- Upper end of the left rail (looking uphill) of a conveyor's incline. It holds the crest roller's axle, on which the discharge head hinges, and keeps the side wall shut there.
- Datum: hinge axis; x downhill, z square to the belt, y inward from the rail's outer face.
- Rail: ends at x 70, 25 mm thick, top at z 107; M6 ports at y 19, z ±32, with 8 mm spring pins standing out 6 mm.
- Axle 15 mm; roller's shim at y 10. Belt edge at y 12.5, z 40 to 42; the return run passes below, from z -40 down.
- The head bends 25 to 45 degrees. Its wall filler, 45 to 107 mm from the axis, reaches past the head's own z line toward the incline: 7 degrees at full thickness, 29 degrees as a leaf from y 17 to 25.
- Load on the axle's end: 2.3 kN downward.
- 300 a year, for dry, dusty halls.

The wall has to stay closed while the head swings through 20 degrees, so it overlaps the head's filler like a sliding door. At the flattest bend the filler leaves 25 - 7 = 18 degrees free, and my wall reaches 17. At the steepest, 17 + 29 = 46 degrees still covers 45.

Where they lap, the wall is 16.5 mm thick, 0.5 mm off the leaf. It has its full 25 mm only from x 8, because the leaf's tip comes as far as 107 x sin 4° = 7.5 mm.

Below it, a 10 mm web holds the axle in a 15 mm bore, and a 10 mm flange meets the rail. A slot from z 39 to 45 passes the belt's edge. The load gives 2.3 kN x 70 mm = 161 N m at the joint, or 2.3 kN on the upper M6 screw, 71 mm from the flange's lower edge.

At 300 a year I mill it from 6061, with an 8.5 mm inside corner, and powder coat it. The bore, the shim's seat round it, the joint face and the pin seats are masked, as a coat of 0.06 mm or more would keep the axle out of its H7 bore.

The part in build123d (millimetres):

```python
"""Crest knuckle near."""

import math
from build123d import *

BEND_MIN = 25
INCLINE_RUN = 1820  # knee to crest
RAIL_W = 25
RAIL_UP = 107
WEB = 10  # what stands beside the belt's edge
GROOVE_LO, GROOVE_HI = 39, 45  # the belt's edges run in a groove, above and below
PORT_U = 19
PORT_Z = 32
DOWEL_D = 8
DOWEL_SEAT = 6.5
INCLINE_RAIL = (-1750, -80)
BEARING = (15, 21.4, 35, 11)  # 6202: bore, over the inner ring, outside, width
FLANGE_T, CORNER_R = 10, 8.5  # knuckles and end blocks
LEAF_U, LEAF_GAP, LEAF_END, FILLER_REACH = 17, 0.5, 8, 7  # lap of the crest filler; degrees past the hinge at full thickness
SIDES = (-1, 1)  # below and above the axis


def polar(r, angle, centre=(0, 0)):
    return centre[0] + r * math.cos(math.radians(angle)), centre[1] + r * math.sin(math.radians(angle))


def side(y):
    """A sketch plane in x and z; a negative amount extrudes it toward +y."""
    return Plane.XZ.offset(-y)


def span(x0, x1, y0, y1, radius=0, mode=Mode.ADD):
    """A rectangle by its edges, in the open sketch."""
    with Locations(((x0 + x1) / 2, (y0 + y1) / 2)):
        if radius:
            RectangleRounded(abs(x1 - x0), abs(y1 - y0), radius, mode=mode)
        else:
            Rectangle(abs(x1 - x0), abs(y1 - y0), mode=mode)


def outline(*points, mode=Mode.ADD):
    """A polygon in the open sketch."""
    area = sum(a[0] * b[1] - a[1] * b[0] for a, b in zip(points, points[1:] + points[:1]))
    Polygon(*(points if area > 0 else points[::-1]), align=None, mode=mode)


def corners(sketch, *spots):
    return [min(sketch.vertices(), key=lambda v: math.dist((v.X, v.Y), spot)) for spot in spots]


def block(x0, x1, y0, y1, z0, z1, mode=Mode.ADD):
    with Locations(((x0 + x1) / 2, (y0 + y1) / 2, (z0 + z1) / 2)):
        Box(abs(x1 - x0), abs(y1 - y0), abs(z1 - z0), mode=mode)


def round_x(spots, d, x0, x1, mode=Mode.SUBTRACT):
    """Holes (or bosses) along x at the (y, z) spots, in the open part."""
    with Locations(*[((x0 + x1) / 2, y, z) for y, z in spots]):
        Cylinder(d / 2, abs(x1 - x0), rotation=(0, 90, 0), mode=mode)


def round_y(spots, d, y0, y1, mode=Mode.SUBTRACT):
    with Locations(*[(x, (y0 + y1) / 2, z) for x, z in spots]):
        Cylinder(d / 2, abs(y1 - y0), rotation=(90, 0, 0), mode=mode)


AXIS = [(0, 0)]


def turned(*profile):
    """A body of revolution about z, from (diameter, z) corners."""
    with BuildPart() as body:
        with BuildSketch(Plane.XZ):
            outline(*[(d / 2, z) for d, z in profile])
        revolve(axis=Axis.Z)
    return body.part


RAIL_PORTS = [(PORT_U, s * PORT_Z) for s in SIDES]


def dowel_seats(end, way):
    """Drilled round the screw ports from the joint face at x = end, in the open part."""
    with Locations(*[Plane((end, u, z), z_dir=(way, 0, 0)) for u, z in RAIL_PORTS]):
        add(turned((0, 0), (DOWEL_D, 0), (DOWEL_D, DOWEL_SEAT), (0, DOWEL_SEAT + 0.3 * DOWEL_D)), mode=Mode.SUBTRACT)


def port_holes(end, way):
    """For the screws and spring pins, in the flange that stands at a rail's end."""
    round_x(RAIL_PORTS, 6.6, end, end + way * FLANGE_T)
    dowel_seats(end, way)


def knuckle_web(end):
    """From the incline rail's end at x = end to the nose that carries a bend roller's axle."""
    with BuildSketch() as web:
        Circle(GROOVE_LO)
        span(0, end, -GROOVE_LO, GROOVE_LO)
    return web.sketch


def knuckle_fittings(end):
    way = -math.copysign(1, end)
    block(end, end + way * FLANGE_T, 0, RAIL_W, -GROOVE_LO, GROOVE_LO)
    port_holes(end, way)
    round_y(AXIS, BEARING[0], 0, WEB)  # H7


CREST_FACE = INCLINE_RUN + INCLINE_RAIL[0]


def crest_wall(end, reach):
    """The side wall from a rail's end to the hinge, and on round it by reach degrees."""
    way = -math.copysign(1, end)
    with BuildSketch() as wall:
        Circle(RAIL_UP)
        Circle(GROOVE_HI, mode=Mode.SUBTRACT)
        outline((0, 0), (0, 2 * RAIL_UP), polar(2 * RAIL_UP, 90 - way * reach), mode=Mode.INTERSECT)
        span(0, end, GROOVE_HI, RAIL_UP)
    return wall.sketch


reach = BEND_MIN - FILLER_REACH - 1
with BuildPart() as body:
    with BuildSketch(side(0)) as web:
        add(knuckle_web(CREST_FACE))
        add(crest_wall(CREST_FACE, reach))
        outline((0, 0), (CREST_FACE, 0), (CREST_FACE, RAIL_UP), polar(RAIL_UP, 90 + reach))
        fillet(corners(web, polar(GROOVE_LO, 90 + reach)), CORNER_R)
    extrude(amount=-WEB)
    with BuildSketch(side(0)):  # the wall over the belt's edge
        add(web.sketch_local)
        Circle(GROOVE_HI, mode=Mode.SUBTRACT)
        span(0, CREST_FACE, -GROOVE_HI, GROOVE_HI, mode=Mode.SUBTRACT)
    extrude(amount=LEAF_GAP - LEAF_U)
    block(LEAF_END, CREST_FACE, 0, RAIL_W, GROOVE_HI, RAIL_UP)
    knuckle_fittings(CREST_FACE)

result = body.part
```
